- Right flank of the wheeled stand in which a facade robot is parked. 50 a year.
- Datum: x out from the middle, y back from the robot's axles, z up from the floor. Outer face at x 165.
- Carries half of 54 kg, 265 N, under the robot's bottom at z 148.5, y 90 to 150.
- Holds two guide pads, 18 wide, on planes at 10 degrees to x: the front one through x 148.7, y -24.5, z 205 to 540; the rear one through x 148.7, y 260.7, z 205 to 380. Both planes close toward each other going outward. M4 screws at z 301, 335, 526 and 230, 355.
- Joins 20 mm cross tubes at y -110, z 10 and y 120, z 24, a 12 mm wheel axle at y 238, z 55, and two cross ties 102 high: at y -89, z 241 and y 320, z 154.
- Wheels are 110 across; the stand tilts back 14 degrees on them.
- Wet roofs, rough handling.

One sheet can be leg, seat and pad carrier at once, so I laser cut it from 2.5 mm stainless 304 and fold it. It needs no paint on wet roofs.

The seat is a flange 60 long with 24 of flat. With 265 N at its very tip, 28 mm from the web, it sees 265 × 28 / 62.5 = 120 MPa, against about 205 at yield.

The pad flanges are folded by 100 degrees, which lays them on the 10 degree planes; their 19 mm of flat takes an 18 mm pad. The pads' holes are drilled after folding, so bend errors don't shift them. A further flange stiffens the front leg's edge.

Behind the wheels the underside rises at 14 degrees, so the stand can tilt. The holes for the rear tube and the axle have 0.2 mm of play for welding; the front tube sits in a notch at the toe. Two windows lighten the web.

CAD program (CadQuery, mm):

```python
"""Right stand side. Its x and y are the brief's y and z; its z runs outward from the outer face, which lies at the brief's x 165."""

import math
import cadquery as cq


def sin(degrees):
    return math.sin(math.radians(degrees))


def cos(degrees):
    return math.cos(math.radians(degrees))


def tan(degrees):
    return math.tan(math.radians(degrees))


Z = cq.Vector(0, 0, 1)
CLEAR = {3: 3.4, 4: 4.5, 5: 5.5, 6: 6.6, 8: 9, 10: 11, 12: 13}
BOTTOM_Z = 150
FRONT_Y = -25
SEAM_Y = 120
SEAM_T = 6
WALL = 2.9
FLAT_HALF, SLOPE = 110, 10  # the front is flat in the middle and falls away to each side
PANEL_OVER = 0.1
PANEL_PLAY = 1
PANEL_SEAT = WALL + PANEL_PLAY - PANEL_OVER  # the rear pads bear on the robot this far inside its outer skin
AXLE_D = 12
SHELL_PLAY = 0.1
END_PLAY = 1.5
INSET = WALL + SHELL_PLAY
FRAME_BOTTOM = BOTTOM_Z + INSET + END_PLAY
STAND_HALF, STAND_T, STAND_BEND, STAND_FLANGE = 165, 2.5, 3, 19
FOOT_D = 20
FOOT_Y = -110
STAND_RAKE, STAND_LOW, CRADLE_Z = 5, 6, 135
FRONT_POST, REAR_POST, LEG_FLANGE, SADDLE_W = (205, 540), (205, 380), (30, 170), 60  # from and to in z
PAD_W = 18
PAD_T = 6
PAD_PLAY = 0.2
FRONT_PAD_SCREWS, REAR_PAD_SCREWS = (301, 335, 526), (230, 355)
STAND_BACK = 320
STAND_TILT = 14
KEY_Z = (24, 310)
STAND_WINDOWS = [[(-68, 28), (-61, 112), (60, 28)], [(30, 112), (210, 112), (120, 42)]]
CASTOR_D = 110
CASTOR_Y = 238
TILT_Y = CASTOR_Y + CASTOR_D / 2 * tan(STAND_TILT / 2)  # from here the stand's underside rises as a tangent to its wheels


def flange(start, end, t, radius, angle, length):
    """A flange bent up from the edge start to end of a sheet that lies on z = 0 to the left of it."""
    edge = cq.Vector(*end) - cq.Vector(*start)
    outer = radius + t

    def on_bend(r, a):
        return r * sin(a), outer - r * cos(a)

    return (
        cq.Workplane(cq.Plane(origin=cq.Vector(*start), xDir=edge.cross(Z), normal=edge * -1))
        .moveTo(0, 0)
        .threePointArc(on_bend(outer, angle / 2), on_bend(outer, angle))
        .line(length * cos(angle), length * sin(angle))
        .line(-t * sin(angle), t * cos(angle))
        .lineTo(*on_bend(radius, angle))
        .threePointArc(on_bend(radius, angle / 2), on_bend(radius, 0))
        .close()
        .extrude(-edge.Length)
    )


BEND_X, OUTER_BEND = STAND_HALF - STAND_T - STAND_BEND, STAND_BEND + STAND_T
POST_Y = FRONT_Y + (BEND_X - FLAT_HALF) * tan(SLOPE) - (PAD_PLAY + PAD_T + OUTER_BEND) / cos(SLOPE)
REAR_POST_Y = 2 * SEAM_Y - POST_Y - PANEL_SEAT


def pad_seat(z, rear=False):
    """On the right post's flange, toward the shell; in x, y and z of the robot."""
    normal, inward = cq.Vector(-sin(SLOPE), cos(SLOPE), 0), cq.Vector(-cos(SLOPE), -sin(SLOPE), 0)
    point = cq.Vector(BEND_X, POST_Y, z) + normal * OUTER_BEND + inward * (STAND_FLANGE - PAD_W / 2)
    if rear:
        return cq.Vector(point.x, REAR_POST_Y + POST_Y - point.y, z), cq.Vector(normal.x, -normal.y, 0)
    return point, normal


def pad_holes(way):
    """In the left (1) or right (-1) side's own coordinates."""
    seats = [pad_seat(z) for z in FRONT_PAD_SCREWS] + [pad_seat(z, True) for z in REAR_PAD_SCREWS]
    return [
        cq.Plane(origin=(point.y, point.z, way * (STAND_HALF - point.x)), normal=(normal.y, 0, -way * normal.x))
        for point, normal in seats
    ]


def rake(z):
    """The stand's front edge."""
    return FOOT_Y + z * tan(STAND_RAKE), z


def underside(y):
    """Behind the wheels; it lies on the floor when the stand is tilted back."""
    return y, (y - TILT_Y) * tan(STAND_TILT)


KEEL = (TILT_Y + STAND_LOW / tan(STAND_TILT), STAND_LOW)


def stand_bores():
    """For the second tube and the axle."""
    return (
        cq.Workplane("XY")
        .moveTo(SEAM_Y, KEY_Z[0])
        .circle(FOOT_D / 2 + 0.1)
        .moveTo(CASTOR_Y, CASTOR_D / 2)
        .circle(AXLE_D / 2 + 0.1)
        .extrude(STAND_T)
    )


def make_left_stand_side():
    """Drawn in y and z of the robot; the flanges stand inward."""
    rear_y, saddle_z, chin = REAR_POST_Y, FRAME_BOTTOM - SEAM_T - OUTER_BEND, 45
    saddle = [(SEAM_Y + SADDLE_W / 2, saddle_z), (SEAM_Y - SADDLE_W / 2, saddle_z)]
    top, rear_top = rake(FRONT_POST[1]), (rear_y + 25, REAR_POST[1])
    heel = [KEEL, underside(STAND_BACK)]
    outline = [
        rake(STAND_LOW),
        *heel,
        (STAND_BACK, REAR_POST[0]),
        rear_top,
        (rear_y, REAR_POST[1]),
        (rear_y, REAR_POST[0]),
        (rear_y + 4, REAR_POST[0]),
        (rear_y + 4, CRADLE_Z + chin),
        (rear_y - chin, CRADLE_Z),
        (saddle[0][0], CRADLE_Z),
        *saddle,
        (saddle[1][0], CRADLE_Z),
        (POST_Y + chin, CRADLE_Z),
        (POST_Y - 4, CRADLE_Z + chin),
        (POST_Y - 4, FRONT_POST[0]),
        (POST_Y, FRONT_POST[0]),
        (POST_Y, FRONT_POST[1]),
        top,
    ]
    rounded = [cq.Vector(*corner, STAND_T / 2) for corner in (top, rear_top, *heel)]
    side = (
        cq.Workplane("XY")
        .polyline(outline)
        .close()
        .extrude(STAND_T)
        .edges("|Z")
        .filter(lambda e: any((e.Center() - corner).Length < 0.1 for corner in rounded))
        .fillet(15)
    )
    for corners in STAND_WINDOWS:
        side = side.cut(cq.Workplane("XY").polyline(corners).close().extrude(STAND_T).edges("|Z").fillet(6))
    side = side.cut(cq.Workplane("XY").moveTo(FOOT_Y, FOOT_D / 2).circle(FOOT_D / 2).extrude(STAND_T))
    side = side.cut(stand_bores())

    side = (
        side.union(flange((POST_Y, FRONT_POST[0]), (POST_Y, FRONT_POST[1]), STAND_T, STAND_BEND, 90 + SLOPE, STAND_FLANGE))
        .union(flange((rear_y, REAR_POST[1]), (rear_y, REAR_POST[0]), STAND_T, STAND_BEND, 90 + SLOPE, STAND_FLANGE))
        .union(flange(rake(LEG_FLANGE[1]), rake(LEG_FLANGE[0]), STAND_T, STAND_BEND, 90, STAND_FLANGE))
        .union(flange(*saddle, STAND_T, STAND_BEND, 90, STAND_FLANGE + 5))
    )
    for plane in pad_holes(1):
        side = side.cut(cq.Workplane(plane).circle(CLEAR[4] / 2).extrude(-STAND_T))
    return side


result = make_left_stand_side().mirror("XY")
```
